Design the port shell of a small petrol aircraft's fuselage, 25 a year, bonded to plywood frames that carry the loads and to its opposite half at x 0. With x to port, y aft from the wing's leading edge and z up from the ground, it has y −830 to 480, x to 130 and z 310 to 630, and meets a hatch along a line through y −80, z 486 falling 5° forwards, a flat-bottomed wing (chord 388, 15% thick, underside z 561) and an engine cylinder of 80 diameter at y 475, z 480, which must draw out backwards for service. It passes a 19.4 mm camera (z 395), a 22 mm leg (y −660), 16 mm gear spacers (x 60, y 216 and 248), antenna leads (y −295 below, −16 above), a sensor lead (x 32, y −465), and, at y/z, 12 mm switches (−200/430, −245/430), a 24 mm filler boss (151/527) and a vent (245/388). Screws of 2.9 mm hold the camera's bracket (x 13, z 368) and the hatch's clip (y −133, z 450 and 468). The engine's hot silencer, 52 mm in diameter, lies across the aircraft at y 503, z 402, and its 30 mm pipe runs straight down from there at x 77. Expect rain and spilt petrol.

The frames carry the loads, so this shell only has to hold its shape. It curves both ways, which rules out bent sheet, and 25 a year suits one open tool. I vacuum-form it from polycarbonate with a 1.5 mm wall and rout the openings afterwards.

Splitting at the centreline lets each half leave its tool. The flat belly also slopes by 3 in 100 for draft, and the crown by at least half of that. The wing's saddle follows the wing's outline with 0.2 mm of gap.

The cylinder's notch is 104 mm high, 10 mm clear below the fins and 14 mm above, and runs out at the rear edge so that the engine can slide out. Cooling air comes in through the notch ahead of the fins and leaves at the open rear.

Above the notch the shell ends at y 470. Below it, an edge there would be only 7 mm ahead of the silencer, which can pass 250 °C, and 18 mm ahead of its pipe, while polycarbonate softens near 145 °C. So the whole edge below the notch, belly included, is cut back to y 440, which leaves 37 mm to the silencer and 48 mm to the pipe. The opposite half needs the same cut, and I ask that the glass tape inside the keel's joint end at y 438, 30 mm sooner, so that it doesn't stick out toward the heat.

Petrol crazes polycarbonate, so both faces and all routed edges get fuel-proof paint. Two 6 mm holes in the belly drain the tank's bay and the engine's, and the nose, which lies lower, drains through the 1 mm gap round the leg. Water ahead of the foremost frame, at y −742, can't reach that gap, so a third 6 mm hole drains it at x 28, y −750. Five 6 mm holes in the side let the pod breathe.

CAD program (CadQuery, mm):

```python
"""Pod half port."""

import math
import cadquery as cq

GLUE = 0.1  # bond line
SEAM = 1  # open joint between panels
SKIN = 1
NOSE_BEND = 10  # the tightest bend of the wing's plywood skin sets its nose
CLEAR_3 = 3.4
WING_Z, CHORD = 562, 388
AIRFOIL = [(1, 0, 0), (0.17, 0, 330), (0.055, 0.014, 80), (0, 0.032, NOSE_BEND), (0, 0.08, NOSE_BEND), (0.035, 0.104, 45),
           (0.105, 0.13, 110), (0.22, 0.149, 240), (0.35, 0.15, 270), (0.5, 0.134, 550), (0.66, 0.104, 200), (1, 0.0006, 0)]
POD_ROWS = [(-822, 125, 318, 626, 395, 2.2, 2.6), (-600, 125, 318, 626, 405, 2.3, 3.2), (-420, 125, 320, 626, 420, 2.4, 3.8),
            (-250, 125, 322, 623, 435, 2.6, 4.2), (-80, 125, 324, 619, 450, 3, 4.5), (60, 125, 326, 622, 460, 3.8, 4.5),
            (220, 124, 329, 606, 465, 4.5, 4.5), (350, 119, 332, 586, 465, 4.5, 4.5), (500, 109, 338, 570, 465, 4.5, 4.5)]
NOSE_Y, POD_END = POD_ROWS[0][0], 470
NOSE_ROUND = {"side": (300, 2.2), "crown": (400, 2.2), "belly": (150, 2.6)}  # length and fullness of the nose
POD_WALL, KEEL = 1.5, 0.03
DRAINS = [(28, -750), (28, 92), (28, 338)]  # ahead of the foremost frame, and at the low ends of the tank's bay and of the engine's
HATCH_Y = -80
HATCH_Z = 486
HATCH_SLOPE = 5
DECK_END, NOTCH_Y, NOTCH_HALF = 70, 335, 52
BELLY_END = 440  # below the notch the shell ends here, clear of the hot silencer, which begins at y 477
CLASP_Y = -133
CAMERA, CAMERA_Z, CAMERA_SCREW = 20, 395, (13, 368)
VENTS = [(18, 444), (-34, 444), (-93, 444), (258, 522), (230, 519)]
STUB_Y, VEE_Y, RANGER_X, RANGER_Y = -16, -295, 32, -465  # the height finder looks down behind all that the nose wheel sweeps
SWITCH_AT, MASTER_AT, FILLER_AT, BREATHER_AT = (-200, 430), (-245, 430), (151, 527), (245, 388)  # on the port side
FILLER_HOLE = 25
THRUST_Z = 480
GEAR_Y = 232
GEAR_X = 60
GEAR_BOLTS = [(GEAR_X, -16), (GEAR_X, 16)]
LEG_Y = -660
LEG = 22
X, Y, Z = cq.Vector(1, 0, 0), cq.Vector(0, 1, 0), cq.Vector(0, 0, 1)


def sin(degrees):
    return math.sin(math.radians(degrees))


def cos(degrees):
    return math.cos(math.radians(degrees))


def facing(point, way):
    """A place whose z points that way."""
    way = cq.Vector(way).normalized()
    across = Y if abs(way.x) > 0.9 else X
    return cq.Plane(origin=cq.Vector(point), xDir=across - way * across.dot(way), normal=way)


def contour(workplane, corners, off=0.0):
    """Flats and tangent bends through corners (y, z, radius), clockwise, moved outward by off."""
    points = [cq.Vector(y, z, 0) for y, z, _ in corners]
    outs = [Z.cross(b - a).normalized() for a, b in zip(points, points[1:])]
    first, last = points[0] + outs[0] * off, points[-1] + outs[-1] * off
    outline = workplane.moveTo(first.x, first.y)
    for point, (_, _, radius), before, after in zip(points[1:], corners[1:], outs, outs[1:]):
        middle = (before + after).normalized()
        centre = point - middle * (radius / middle.dot(before))
        start, through_, end = (centre + way * (radius + off) for way in (before, middle, after))
        outline = outline.lineTo(start.x, start.y).threePointArc((through_.x, through_.y), (end.x, end.y))
    return outline.lineTo(last.x, last.y).close()


def airfoil():
    """The wing's section at the root, with heights from its flat underside."""
    return [(SKIN + y * CHORD, z * CHORD, r) for y, z, r in AIRFOIL]


def pod_row(y, wall=0.0):
    """Half width, belly, crown, widest line and fullness at y, on smooth curves through the rows, closed toward the nose."""
    last = len(POD_ROWS) - 1
    k = min(sum(row[0] <= y for row in POD_ROWS[1:]), last - 1)
    before, a, b, after = (POD_ROWS[min(max(i, 0), last)] for i in range(k - 1, k + 3))
    step = b[0] - a[0]
    t = (y - a[0]) / step
    half, belly, crown, mid, above, below = (
        (1 + 2 * t) * (1 - t) ** 2 * a[i] + t * t * (3 - 2 * t) * b[i]
        + step * t * (1 - t) * ((1 - t) * (b[i] - before[i]) / (b[0] - before[0]) - t * (after[i] - a[i]) / (after[0] - a[0])) for i in range(1, 7))
    side, top, bottom = ((1 - max(0, 1 - max(y - NOSE_Y - wall, 1e-9) / (length - wall)) ** n) ** (1 / n) for length, n in NOSE_ROUND.values())
    above, below = (1 / (0.5 - math.log2((half * 2 ** (0.5 - 1 / n) - wall) / (half - wall))) for n in (above, below))  # an even wall at the shoulders
    return (half - wall) * side, mid - (mid - belly - wall) * bottom, mid + (crown - wall - mid) * top, mid, above, below


def pod_height(row, x, upper):
    """From the widest line to the crown or the belly; flat ones slope a little, so that the halves leave their tools."""
    half, belly, crown, mid, above, _ = row
    return crown - mid - KEEL * min(max(above - 2.5, 0), 1) * min(abs(x), half) if upper else mid - belly - KEEL * min(abs(x), half)


def pod_section(y, wall):
    """A cross section at y, from the keel round to the keel."""
    half, _, _, mid, above, below = row = pod_row(y, wall)
    points = []
    for k in range(49):
        across, up = sin(k * 7.5), -cos(k * 7.5)
        n = above if up > 0 else below
        full = (abs(across) ** n + abs(up) ** n) ** (-1 / n)
        x = half * across * full
        points.append(cq.Vector(x, y, mid + up * full * pod_height(row, x, up > 0)))
    return cq.Wire.assembleEdges([cq.Edge.makeSpline(points, parameters=list(range(49)))])


def pod_body(wall=0.0):
    """The pod as one solid, or the room in it."""
    length = POD_ROWS[-1][0] - NOSE_Y
    stations = [NOSE_Y + wall + 0.1 + length * (k / 36) ** 2.2 for k in range(37)]
    return cq.Solid.makeLoft([pod_section(y, wall) for y in stations])


def in_pod(point):
    half, _, _, mid, above, below = row = pod_row(point.y)
    n, high = above if point.z > mid else below, pod_height(row, point.x, point.z > mid)
    return point.y > NOSE_Y and (abs(point.x) / half) ** n + abs((point.z - mid) / high) ** n < 1


def pod_point(start, way):
    """Where a line from inside the pod meets the shell."""
    near, far = cq.Vector(start), cq.Vector(start) + way * 300
    for _ in range(30):
        middle = (near + far) * 0.5
        near, far = (middle, far) if in_pod(middle) else (near, middle)
    return near


def on_pod(start, way):
    """A place on the shell whose z points out of it."""
    across = facing(start, way)
    point, a, b = (pod_point(cq.Vector(start) + step, way) for step in (cq.Vector(0, 0, 0), across.xDir, across.yDir))
    return facing(point, (a - point).cross(b - point))


def seam_z(y):
    return HATCH_Z + (y - HATCH_Y) * sin(HATCH_SLOPE) / cos(HATCH_SLOPE)


CLASP_AT = on_pod((0, CLASP_Y, seam_z(CLASP_Y) - 22), X)
CLASP_HOLES = (-9, 9)
SWITCH_PLACE, MASTER_PLACE, FILLER_PLACE, BREATHER_PLACE = (on_pod((0, *at), X) for at in (SWITCH_AT, MASTER_AT, FILLER_AT, BREATHER_AT))
CAMERA_SCREW_AT = on_pod((CAMERA_SCREW[0], -700, CAMERA_SCREW[1]), Y * -1)
STUB_AT = on_pod((-0.5, STUB_Y, 500), Z)


def through(place, d, x=0, y=0):
    """A hole through a shell, at x and y from a place on it."""
    return place.toWorldCoords((x, y, 1)), place.zDir * -1, d, POD_WALL + 4


def from_below(x, y, d):
    """A hole up through the belly."""
    return pod_point((x, y, 400), Z * -1) - Z * 2, Z, d, 8


def pod_holes():
    """Holes as (mouth, direction, diameter, depth); the port half also takes the switches, the filler, the tank's vent and the height finder's lead."""
    holes = [(cq.Vector(0, NOSE_Y - 1, CAMERA_Z), Y, CAMERA, 9), through(CAMERA_SCREW_AT, CLEAR_3), through(STUB_AT, 8, x=0.5)]
    holes += [from_below(0, LEG_Y, LEG + 2), from_below(0, VEE_Y, 16)]
    holes += [from_below(x, y, 6) for x, y in DRAINS] + [from_below(x, GEAR_Y + y, 17) for x, y in GEAR_BOLTS]
    holes += [through(on_pod((0, y, z), X), 6) for y, z in VENTS] + [through(CLASP_AT, CLEAR_3, y=y) for y in CLASP_HOLES]
    holes += [through(place, d) for place, d in ((SWITCH_PLACE, 12.2), (MASTER_PLACE, 12.2), (FILLER_PLACE, FILLER_HOLE), (BREATHER_PLACE, 8))]
    holes += [from_below(RANGER_X, RANGER_Y, 8)]
    return holes


def pod_openings():
    """Seen from the side: the hatch's opening, the saddle for the wing, the notch for the cylinder, and the room ahead of the silencer."""
    tail = airfoil()[0][0] + 15
    floor = WING_Z - SKIN - 0.2
    hatch = (
        cq.Workplane("YZ", origin=(-10, HATCH_Y, HATCH_Z))
        .transformed(rotate=(0, 0, HATCH_SLOPE))
        .center(SEAM / 2 - 800, -SEAM / 2)
        .rect(800, 300, centered=False)
        .extrude(200)
    )
    wing = contour(cq.Workplane("YZ", origin=(-10, 0, WING_Z)), airfoil(), SKIN + 0.2).extrude(200)
    saddle = (
        cq.Workplane("YZ", origin=(-10, 0, 0))
        .moveTo(DECK_END, WING_Z + 20)
        .lineTo(tail - 60, floor)
        .lineTo(tail - 13, floor)
        .tangentArcPoint((tail, floor + 13), relative=False)
        .lineTo(tail, 680)
        .lineTo(DECK_END, 680)
        .close()
        .extrude(200)
    )
    notch = cq.Workplane("YZ", origin=(-10, NOTCH_Y + 150, THRUST_Z + 2)).slot2D(300, 2 * NOTCH_HALF).extrude(200)
    silencer = cq.Workplane("YZ", origin=(-10, BELLY_END, THRUST_Z - 200)).rect(100, 200, centered=False).extrude(200)
    return wing.union(saddle).union(notch).union(silencer).union(hatch)


def pod_shell():
    return cq.Workplane(obj=pod_body().cut(pod_body(POD_WALL)))


def make_pod_half():
    room = (
        cq.Workplane("XY", origin=(0.8 * GLUE, NOSE_Y - 10, 300))
        .box(200 - 0.8 * GLUE, POD_END - NOSE_Y + 10, 400, centered=False)
    )
    half = pod_shell().intersect(room).cut(pod_openings())
    for mouth, way, d, depth in pod_holes():
        half = half.cut(cq.Workplane(obj=cq.Solid.makeCylinder(d / 2, depth, mouth, way)))
    return half


result = make_pod_half()
```
